In a band saw's lift cylinder the rod stands still and the barrel travels 335 mm with the saw frame, at up to 22 mm/s. This part sits on the rod's upper end and divides the barrel into two oil rooms.
- Barrel: honed steel, bore 75 mm.
- Rod: a shoulder 57 mm across, then a 29.9 mm spigot 37 mm long, its last 5 mm tapered. An M27 x 1.5 thread follows, with a nut 41 mm across flats.
- Seals to house: two U-cups 75 x 65 x 7 and one O-ring 30 x 2 on the spigot.
- Oil up to 40 bar, from above or below.
- If the lift overruns, a bronze sleeve in the barrel meets the underside, on a ring from 66 to 73 mm diameter, with up to 17.7 kN.
- Clean hydraulic oil all round.
- Make 300 a year.

Pressure comes from either side, so the two U-cups sit in separate grooves and can face opposite ways. These grooves are 8 mm long, 1 mm more than the cups' height, because a cup that is slightly over size or swollen by oil would jam in a groove of 7 mm. They run from 6 to 14 mm and from 26 to 34 mm above the underside, which leaves 6 mm for each end land. The O-ring's groove lies midway in the bore, where the spigot is still cylindrical. It squeezes the 2 mm ring to 1.65 mm.

I turn the piston from continuously cast iron bar, which slides well on oiled steel. Lands, grooves and bore are cut in one chucking, so they are concentric. The outside is 74.92 mm, 0.08 mm under the barrel's bore.

The length is 40 mm, 3 mm more than the spigot, so the nut clamps the piston and not the spigot's end. A chamfer at the bottom of the bore lets it seat flat on the rod's shoulder.

The end land below the lower seal is 6 mm thick. In an overrun the sleeve presses on it about 2.3 mm outside the groove's floor: 17,700 / (π x 65) = 87 N per mm of edge, and 87 x 2.3 / (6² / 6) = 33 N/mm². Iron bears that.

The model, in OpenSCAD:

```openscad
// Piston.

$fn = 180;

BORE = 75;
PISTON_H = 40;
PISTON_SEALS = [6, 26];
PISTON_BORE = 30;
CUP_H = 7;
CUP_PLAY = 1;  // room along the groove for a cup that is over size or swollen
CUP_W = 5;
eps = 0.01;

function about(middle, size) = [middle - size / 2, middle + size / 2];

// A closed profile of [diameter, z], revolved about z.
module turned(profile) {
    rotate_extrude()
        polygon([for (c = profile) [c[0] / 2, c[1]]]);
}

// About z, from one diameter to the other.
module ring_groove(mouth, floor, levels) {
    turned([
        [mouth, levels[0]],
        [floor, levels[0]],
        [floor, levels[1]],
        [mouth, levels[1]]
    ]);
}

difference() {
    turned([
        [PISTON_BORE + 2, 0],
        [BORE - 2, 0],
        [BORE - 0.08, 2],
        [BORE - 0.08, PISTON_H - 2],
        [BORE - 2, PISTON_H],
        [PISTON_BORE, PISTON_H],
        [PISTON_BORE, 2]
    ]);

    ring_groove(PISTON_BORE - 2 * eps, PISTON_BORE + 3.2, about(PISTON_H / 2, 2.8));

    for (z = PISTON_SEALS)
        ring_groove(BORE, BORE - 2 * CUP_W, [z, z + CUP_H + CUP_PLAY]);
}
```
